This is the floor of a small teaching robot, which carries its battery and electronics and should let students see through. It lies inside a square of four beams whose inner faces are 150 mm apart, each with a slot 3.2 mm wide and 2.8 mm deep. Corner blocks fill the square's corners outside those faces and have no slots. Measured from the floor's middle, with the front at -y, a computer stands on four M2.5 screws on a 58 x 49 mm pattern centred at y 38.5. Two battery holders are each fixed by an M3 screw from below at x 50 and -50, y -2, and must shift about 1 mm either way along y to meet the pack. The battery weighs 1 kg and the electronics 0.35 kg. Fifty a year are needed.

The slots set the thickness: 3 mm sheet slides in with 0.2 mm of play. It must be extruded sheet, which keeps within about 5%, so 3.15 mm at most; cast sheet sold as 3 mm can be thicker than the slot is wide. Clear acrylic shows the inside, and laser cutting makes the outline and every hole in one pass without tooling.

The plate is 155 mm square, so each edge enters its slot by 2.5 mm and stops 0.3 mm short of the bottom. A 5 mm radius notch at each corner clears the corner block by about 1.5 mm.

The computer's four holes are 3 mm, which gives its M2.5 screws some play. The battery holders get slots 5.4 x 3.4 mm, long side front to back, so that each holder can be pushed against the pack before its screw is tightened.

The beams support all four edges. With 13.5 N spread over the plate, it sags by about 0.2 mm at less than 1 MPa.

CAD program (CadQuery, mm):

```python
"""Floor."""

import cadquery as cq

M3 = 3
M3_CLEAR = 3.4
SHEET, PLATE_W, NOTCH_R = 3, 155, 5
BATTERY_L = 68
BATTERY_Y = -41
CLAMP_X = 50
HOLDER_T, HOLDER_SLOT = 10, (5.4, M3_CLEAR)  # behind the battery; the slots let it be set against the pack
HOLDER_Y = BATTERY_Y + BATTERY_L / 2 + HOLDER_T / 2
STACK_Y = 38.5
STACK_HOLES = (58, 49)
STACK_SCREWS = [(x * STACK_HOLES[0] / 2, y * STACK_HOLES[1] / 2) for x in (-1, 1) for y in (-1, 1)]  # Raspberry Pi pattern


def notched_blank(height, middle):
    """A plate that sits in the slots all round and clears the corner cubes."""
    return (
        cq.Workplane("XY", origin=(0, middle, 0))
        .rect(PLATE_W, height)
        .extrude(SHEET)
        .rarray(PLATE_W, height, 2, 2)
        .circle(NOTCH_R)
        .cutThruAll()
    )


floor = (
    notched_blank(PLATE_W, 0)
    .pushPoints([(x, y + STACK_Y) for x, y in STACK_SCREWS])
    .circle(M3 / 2)
    .cutThruAll()
    .pushPoints([(-CLAMP_X, HOLDER_Y), (CLAMP_X, HOLDER_Y)])
    .slot2D(*HOLDER_SLOT, angle=90)
    .cutThruAll()
)

result = floor
```
